Between a robot's forearm reducer and its wrist fork we need a hollow link, 307 mm from face to face. Datum: the reducer's flange face.

- Reducer end: flange 212 mm across, with twelve M8 threads on a 186 mm circle and an 8 mm pin on the same circle. Its 166 mm pilot stands 6 mm out. A 164 mm lid stands 6 mm further. Its three M4 screw heads, on a 100 mm circle, reach 17 mm from the datum, and a cable tube inside 76 mm diameter reaches 31 mm.
- Fork end: a 70 mm spigot 3 mm high, twelve M8 threads on a 96 mm circle, and an 8 mm pin on that circle. A cable gland 44 mm across stands 31 mm back from the fork's face, into the link.

In a hard start the link sees 2,700 N m of bending and 660 N m of twist. Weight here loads every joint behind it. Users want places to fix cable clips. Quantity: 800 a year.

The flange at one end and the inward wall at the other would waste most of a solid bar, so the tube is sand-cast in A356 round one core and turned from both ends.

It tapers from 152 to 142 mm outside, with walls of 10.5 to 9.4 mm. Even with the full 2,700 N m at the thin end, 2,700,000 / 123,200 mm³ gives 22 MPa. The walls are there for stiffness and sound casting.

The joints use M8 at 25 kN. Soft aluminium needs 21 mm hardened washers under the heads, which press with about 90 MPa. The flange, 27 mm thick, is therefore faced down to 164 mm diameter, and the 15 mm end wall is back-faced inside to 119 mm. At the fork, twelve screws at 25 kN with friction of 0.15 hold 2,160 N m against 660.

A 12.5 mm recess takes the pilot and lid with 0.5 mm to spare. The 70 mm hole in the end wall centres the fork and passes the gland. Two M5 threads take cable clips.

The part in FreeCAD (millimetres):

```python
"""Forearm tube."""

import math
import FreeCAD as App
import Part
from FreeCAD import Vector

STOCK = 3
DRAFT = 1.5
LEAD_IN = 0.8
CLEARANCE = 9  # M8

DOWEL_D, DOWEL_DEPTH = 8, 6  # each is shut in between blind holes

TUBE_FLANGE, TUBE_ROOT, TUBE_TIP, TUBE_LONG = 212, 152, 142, 307
TUBE_WALL, TUBE_ROOT_WALL, TUBE_END_WALL = 9, 10, 15
TUBE_SEAT, TUBE_SPIGOT, TUBE_BLEND = 119, 70, 5
TUBE_SPARES = ((237, 284, 71.5), (262, 45, 75.8))  # angle, along, radius
SPARE_SCREW = 5  # closes a thread for the user's cable clips
TUBE_SEAT_STOCK = 2  # the inside of the end wall is back-faced for the washers

CASE, CASE_GRIP, CASE_CIRCLE = 166, 27, 186
TUBE_CIRCLE = 96
FLOAT = 0.5  # between the reducer's lid and the floor of the recess
TUBE_RECESS = 66 - 60 + 6 + FLOAT


def polar(r, angle):
    return r * math.cos(math.radians(angle)), r * math.sin(math.radians(angle))


def ring(d, count, start=0):
    return [polar(d / 2, start + 360 * k / count) for k in range(count)]


def top(z, x=0, y=0):
    return App.Placement(Vector(x, y, z), App.Rotation())


def under(z, x=0, y=0):
    return App.Placement(Vector(x, y, z), App.Rotation(Vector(1, 0, 0), 180))


def outline(*corners):
    """A face in XZ through corners (r, z) or (r, z, radius)."""
    points = [Vector(c[0], 0, c[1]) for c in corners]
    count = len(points)
    bends = []  # start, middle and end of each corner's arc, or the sharp corner alone
    for i, corner in enumerate(corners):
        p = points[i]
        if len(corner) > 2:
            radius = corner[2]
            back = (points[i - 1] - p).normalize()
            ahead = (points[(i + 1) % count] - p).normalize()
            half = back.getAngle(ahead) / 2
            reach = radius / math.tan(half)
            middle = p + (back + ahead).normalize() * (radius / math.sin(half) - radius)
            bends.append((p + back * reach, middle, p + ahead * reach))
        else:
            bends.append((p,))
    edges = []
    for i, bend in enumerate(bends):
        if len(bend) > 1:
            edges.append(Part.Arc(*bend).toShape())
        edges.append(Part.LineSegment(bend[-1], bends[(i + 1) % count][0]).toShape())
    return Part.Face(Part.Wire(edges))


def turned(plane, *profile):
    """Revolves corners (r, z) or (r, z, radius) about a plane's normal."""
    solid = outline(*profile).revolve(Vector(0, 0, 0), Vector(0, 0, 1), 360)
    if solid.Volume < 0:
        solid.reverse()
    return solid.transformed(plane.toMatrix())


def bore(plane, d, depth, lead=LEAD_IN):
    """A flat-bottomed bore behind a face, with a lead-in."""
    return turned(plane, (0, -depth), (d / 2, -depth), (d / 2, -lead), (d / 2 + lead, 0), (0, 0))


def reamed(plane, d=DOWEL_D, depth=DOWEL_DEPTH):
    """A blind hole for a dowel that enters so deep."""
    r, end = d / 2 - 0.1, -depth - 2
    return turned(plane, (0, end - 0.6 * r), (r, end), (d / 2, end), (d / 2, 0), (0, 0))


def forearm_tube_skin():
    grip, last, toe = CASE_GRIP + STOCK, TUBE_LONG + STOCK + 1, TUBE_ROOT / 2 + TUBE_BLEND
    barrel = turned(top(0), (0, 0), (toe, 0), (toe, grip), (TUBE_ROOT / 2, grip + 2, TUBE_BLEND),
                    (TUBE_TIP / 2, last + 1), (0, last + 1))
    flange = Part.makeCylinder(TUBE_FLANGE / 2, CASE_GRIP)

    # the cast top of the collar falls away with draft on both sides of the parting plane
    wide, high = TUBE_FLANGE / 2, grip + 1.5
    low = high - wide * math.tan(math.radians(DRAFT))
    gable = Part.Face(Part.makePolygon([
        Vector(-wide, -wide, 0), Vector(wide, -wide, 0), Vector(wide, -wide, low),
        Vector(0, -wide, high), Vector(-wide, -wide, low), Vector(-wide, -wide, 0),
    ])).extrude(Vector(0, 2 * wide, 0))
    collar = Part.makeCylinder((TUBE_ROOT + 12) / 2, high + 1).common(gable)
    return barrel.fuse(collar).fuse(flange).removeSplitter()


def forearm_tube_room():
    floor, hole = TUBE_LONG - TUBE_END_WALL - TUBE_SEAT_STOCK, TUBE_SPIGOT / 2 - STOCK
    return turned(top(0), (0, -3 * STOCK), (TUBE_ROOT / 2 - TUBE_ROOT_WALL, -3 * STOCK),
                  (TUBE_TIP / 2 - TUBE_WALL, floor, 2), (hole, floor),
                  (hole, TUBE_LONG + 3 * STOCK), (0, TUBE_LONG + 3 * STOCK))


def make_forearm_tube():
    end_seat = TUBE_LONG - TUBE_END_WALL
    tube = forearm_tube_skin().cut(forearm_tube_room())
    tube = tube.cut(Part.makeCylinder(TUBE_FLANGE, 3 * STOCK, Vector(0, 0, TUBE_LONG)))
    tube = tube.cut(bore(under(0), CASE, TUBE_RECESS))
    tube = tube.cut(bore(top(TUBE_LONG), TUBE_SPIGOT, TUBE_END_WALL))
    tube = tube.cut(Part.makeCylinder(TUBE_SEAT / 2, TUBE_SEAT_STOCK, Vector(0, 0, end_seat - TUBE_SEAT_STOCK)))

    holes = [Part.makeCylinder(CLEARANCE / 2, CASE_GRIP, Vector(x, y, 0)) for x, y in ring(CASE_CIRCLE, 12, 15)]
    holes += [Part.makeCylinder(CLEARANCE / 2, TUBE_END_WALL, Vector(x, y, end_seat)) for x, y in ring(TUBE_CIRCLE, 12, 15)]

    # the dowel that clocks a joint stands on its screws' circle
    holes.append(reamed(under(0, CASE_CIRCLE / 2)))
    holes.append(reamed(top(TUBE_LONG, TUBE_CIRCLE / 2)))

    for angle, along, r in TUBE_SPARES:
        x, y = polar(1, angle)
        out = Vector(x, y, 0)
        holes.append(Part.makeCylinder(SPARE_SCREW / 2, TUBE_ROOT_WALL + STOCK, out * (r + 1) + Vector(0, 0, along), out * -1))
    return tube.cut(holes).removeSplitter()


result = make_forearm_tube()
Part.show(result)
```
